- Outer skin of the rear door in an egg-shaped delivery robot. Shut, it must continue the egg's surface.
- Datum: robot's middle plane (x), y rearward, floor (z).
- Doorway: x = ±161, z = 462 to 803, corners of 30, in a 3 mm painted shell.
- Egg's outside, y at x = 0 and at x = ±150: 204 and 164 (z = 464); 211 and 173 (524); 215 and 177 (643); 204 and 165 (805).
- Hinge axis upright at x = 174, y = 135; opens 100 degrees outward.
- A stiffening inner panel and the hinge and lock blocks are fixed to its inside.
- Hand pull: bought, round, for a 36 hole, away from the hinge.
- A push of up to 80 N. Indoors, wiped clean.
- 100 a year.

The door has to match the shell round it in curve, gloss and colour. I form it from ABS sheet, as suits a large shallow skin at 100 a year, to a 3 mm wall, and paint it. An injection tool of this size would not pay back. The inner panel gives the stiffness, so the skin needs no ribs.

The outline is 314 x 335 with 27 mm corners, parallel to the doorway's. The gap is 3 mm at the top, bottom and free side. On the hinge side it is 5 mm: the axis lies inboard of the skin, so this edge first moves toward the jamb as the door opens.

The pull's 36 mm hole is at x = -115, z = 640, square to the surface. That is 289 mm to the side of the hinge axis, the lever of a straight rearward pull, so little force opens the door, and it is near mid height. Trimming and sawing follow the forming.

The model, in CadQuery:

```python
"""Cargo door."""

import math
import cadquery as cq

WALL = 3  # formed skins
EGG = tuple((z, -a, a, -b, b, full, full) for z, a, b, full in (
    (136, 62, 32, 0), (200, 122, 90, 0), (291, 190, 155, 0.02), (403, 218, 197, 0.09), (524, 230, 213, 0.11), (643, 240, 216, 0.08),
    (762, 240, 214, 0.05), (850, 232, 196, 0.06), (917, 216, 149, 0.12), (973, 181, 111, 0.22), (1007, 122, 81, 0.3)))
DOOR_W = 322
DOOR_Z = (462, 803)
DOOR_R = 30
DOOR_GAP = 3
HINGE_GAP = 5
PULL_AT, PULL_D = (-115, 640), 36


def skin_point(rows, s, turn):
    """The point of a skin at station s (0 at the lower pole, 1 a section) and at an angle round it: a cubic B-spline over the sections."""
    def ring(k):
        size = 1 if 0 < k <= len(rows) else 0 if k in (0, len(rows) + 1) else -1
        z, x0, x1, y0, y1, flank, end = rows[min(max(k - 1, 0), len(rows) - 1)]
        c, n = math.cos(turn), math.sin(turn)
        return ((x0 + x1 + size * (x1 - x0) * c * (1 + flank * n * n)) / 2, (y0 + y1 + size * (y1 - y0) * n * (1 + end * c * c)) / 2, z)

    k, t = int(s), s % 1
    weights = ((1 - t) ** 3, 3 * t ** 3 - 6 * t * t + 4, -3 * t ** 3 + 3 * t * t + 3 * t + 1, t ** 3)
    return cq.Vector(*(sum(w * v for w, v in zip(weights, values)) / 6 for values in zip(*(ring(k + i) for i in (-1, 0, 1, 2)))))


def skin(rows, out=0.0):
    """The smooth solid of these sections, grown by out all round."""
    around, count, step, wires = 36, 3 * len(rows) + 3, 0.001, []
    for i in (0, 0.4, *range(1, count), count - 0.4, count):
        s, points = 0.12 + (len(rows) + 0.76) * i / count, []
        for j in range(around):
            turn = math.radians(95 + 360 * j / around)
            here = skin_point(rows, s, turn)
            normal = (skin_point(rows, s, turn + step) - here).cross(skin_point(rows, s + step, turn) - here).normalized()
            points.append(here + normal * out)
        if i in (0, count):
            level = sum(p.z for p in points) / around
            points = [cq.Vector(p.x, p.y, level) for p in points]
        spline = cq.Edge.makeSpline(points, periodic=True, parameters=list(range(around + 1)))
        wires.append(cq.Wire.assembleEdges([spline]))
    return cq.Solid.makeLoft(wires)


def on_skin(body, start, way):
    """The tangent plane, x level, where a ray from inside leaves a skin."""
    start, way = cq.Vector(*start), cq.Vector(*way)
    ray = cq.Edge.makeLine(start, start + way * 1000)
    hit = max(ray.intersect(body).Vertices(), key=lambda v: v.Center().dot(way))
    face = min(body.Faces(), key=lambda f: f.distance(hit))
    normal = face.normalAt(hit.Center())
    return cq.Plane(hit.Center(), cq.Vector(0, 0, 1).cross(normal), normal)


egg = skin(EGG)
PULL = on_skin(egg, (PULL_AT[0], 0, PULL_AT[1]), (0, 1, 0))

relief = HINGE_GAP - DOOR_GAP
window = (
    cq.Workplane("XZ", origin=(-relief / 2, 0, sum(DOOR_Z) / 2))
    .workplane(offset=-300)
    .rect(DOOR_W - relief - 2 * DOOR_GAP, DOOR_Z[1] - DOOR_Z[0] - 2 * DOOR_GAP)
    .extrude(200)
    .edges("|Y")
    .fillet(DOOR_R - DOOR_GAP)
)
pull = cq.Workplane(PULL).workplane(offset=-10).circle(PULL_D / 2).extrude(15)

door = (
    cq.Workplane(obj=egg)
    .intersect(window)
    .cut(cq.Workplane(obj=skin(EGG, -WALL)))
    .cut(pull)
)

result = door
```
